- Floor of a quadcopter's inner frame. It carries the power board and a hanging 2 kg payload, and must come off downward with the board.
- Datum: centreline, y aft from the rotors' middle.
- Side walls stand at x ±63.
- M3 threads above it: bulkhead at (±24, 96.5) and (±54, 110.4); leg beam at (±46, 1) and (±46, 13).
- M3 posts to the shell below: (±50, -9), (±53, 58), (±48, 132).
- Pressed M3 standoffs, 4.2 mm holes: payload at (±30, -11) and (±30, 25); board at (±43, 23) and (±22, 82).
- A payload socket in the shell's floor at (30, 134), its nut 14 mm across flats, sends its leads straight up.
- A current sensor is glued on top at (8, 118); its base is 17 mm wide and 10 mm long.
- Landings reach 3 g: 59 N from the payload.
- 200 a year.

All the interfaces lie in one plane, so this is a flat plate: 1.5 mm aluminium 6061-T6, cut on the laser and anodised. One cut places every hole, with no bends to add error.

The plate is 116 mm wide and 155.5 mm long, which leaves 5 mm to each side wall so that it drops out freely. Screw holes are 3.4 mm; those for the pressed standoffs are 4.2 mm.

Between the rows of fixings I cut the metal away. The largest bay, 96 x 45 mm, keeps a cross of 6 mm ribs, so the plate still resists being pushed out of square. The payload's four standoffs stand in solid metal round the front window, near the leg beam's screws, so their load has a short way into the frame. A notch 84 mm wide at the rear leaves the socket and its leads free. The 12 mm strip in front of it is the current sensor's seat.

The part in build123d (millimetres):

```python
"""Lower deck. Screwed on from below, it comes off with the power board."""

import math
from build123d import *

WHEELBASE, MOTOR_BEARING, SWEEP = 1200, 44, 41  # angles from the x axis: of the motor, of its arm
MOTOR_X = WHEELBASE / 2 * math.cos(math.radians(MOTOR_BEARING))
MOTOR_Y = WHEELBASE / 2 * math.sin(math.radians(MOTOR_BEARING))
CORNERS = [(1, -1), (-1, -1), (-1, 1), (1, 1)]  # front left, front right, rear right, rear left
SIN, COS = math.sin(math.radians(SWEEP)), math.cos(math.radians(SWEEP))
PLATE = 1.5
TAB = 16
TAB_PLAY = 0.1
RIB = 6
WINDOW_R = 3
LOWER_HALF = 58
BEAM_Y = 96.5
BOSS_NEAR = 69
FORMER_Y, FORMER_TAB_X = PLATE - BOSS_NEAR, 44  # the former's aft face; only decks with tabs use it
PINCH_SIDE = 16.5
CROSS_FEET = (46, 6)
BELLY_BOLTS = [(sx * x, y) for x, y in ((50, -9), (53, 58), (48, 132)) for sx in (1, -1)]
CLINCH_D = 4.2  # hole of an M3 clinch nut or standoff
PAYLOAD_Y = 7
PAYLOAD_FACE = (60, 36)
PAYLOAD_BOLTS = [(sx * PAYLOAD_FACE[0] / 2, PAYLOAD_Y + sy * PAYLOAD_FACE[1] / 2) for sx, sy in CORNERS]
PDB_BOLTS = [(sx * x, y) for x, y in ((43, 23), (22, 82)) for sx in (1, -1)]
LEG_Y = 7


def on_arm(s, side=0):
    """Plan point s inboard of the rear left motor, and so far to the front of its arm."""
    return MOTOR_X - s * COS + side * SIN, MOTOR_Y - s * SIN - side * COS


def window(x, y, width, length):
    with BuildSketch() as opening:
        with Locations((x, y)):
            RectangleRounded(width, length, min(8, width / 4, length / 4))
    return opening.sketch


def braced(x, y, width, length):
    """The four windows that a cross of ribs leaves in a bay."""
    with BuildSketch() as bay:
        with Locations((x, y)):
            Rectangle(width, length)
            for way in (1, -1):
                Rectangle(width + length, RIB, rotation=way * math.degrees(math.atan2(length, width)), mode=Mode.SUBTRACT)
        fillet(bay.vertices(), WINDOW_R)
    return bay.sketch


def deck(outline, windows, holes, rows=(), reach=0):
    """A laser-cut plate. Holes are (x, y, d); tabs stand out to reach at the rows, and a deck with tabs is slotted for the former, an upright plate across the frame. This deck has no tabs."""
    with BuildPart() as plate:
        with BuildSketch():
            add(outline)
            if rows:
                with Locations(*[(0, y) for y in rows]):
                    Rectangle(2 * reach, TAB)
                with Locations(*[(sx * FORMER_TAB_X, FORMER_Y - PLATE / 2) for sx in (1, -1)]):
                    Rectangle(TAB + 2 * TAB_PLAY, PLATE + 2 * TAB_PLAY, mode=Mode.SUBTRACT)
            add(windows, mode=Mode.SUBTRACT)
            for x, y, d in holes:
                with Locations((x, y)):
                    Circle(d / 2, mode=Mode.SUBTRACT)
        extrude(amount=PLATE)
    return plate.part


def both_sides(half):
    """A polygon from its left half, listed from front to rear."""
    return [*half, *[(-x, y) for x, y in reversed(half)]]


def at_roots(sy, *points):
    """Points (from the motor, to the side) at both front or both rear arms, in the order of the arms."""
    return [(sx * x, sy * y) for sx in (-sy, sy) for x, y in (on_arm(*p) for p in points)]


def sized(d, *groups):
    return [(x, y, d) for points in groups for x, y in points]


BULKHEAD_FEET = [(24, BEAM_Y), (-24, BEAM_Y), *at_roots(1, (486, -PINCH_SIDE))]
BEAM_FEET = [(sx * CROSS_FEET[0], LEG_Y + sy * CROSS_FEET[1]) for sx, sy in CORNERS]

with BuildSketch() as outline:
    Polygon(*both_sides([(LOWER_HALF, -17.5), (LOWER_HALF, 138), (42, 138), (42, 124)]), align=None)
    fillet(outline.vertices(), 3)
windows = [window(0, 3.5, 48, 29), braced(0, 53.5, 96, 45), window(0, 106.5, 92, 11)]

result = deck(outline.sketch, windows, sized(3.4, BELLY_BOLTS, BULKHEAD_FEET, BEAM_FEET) + sized(CLINCH_D, PAYLOAD_BOLTS, PDB_BOLTS))
```
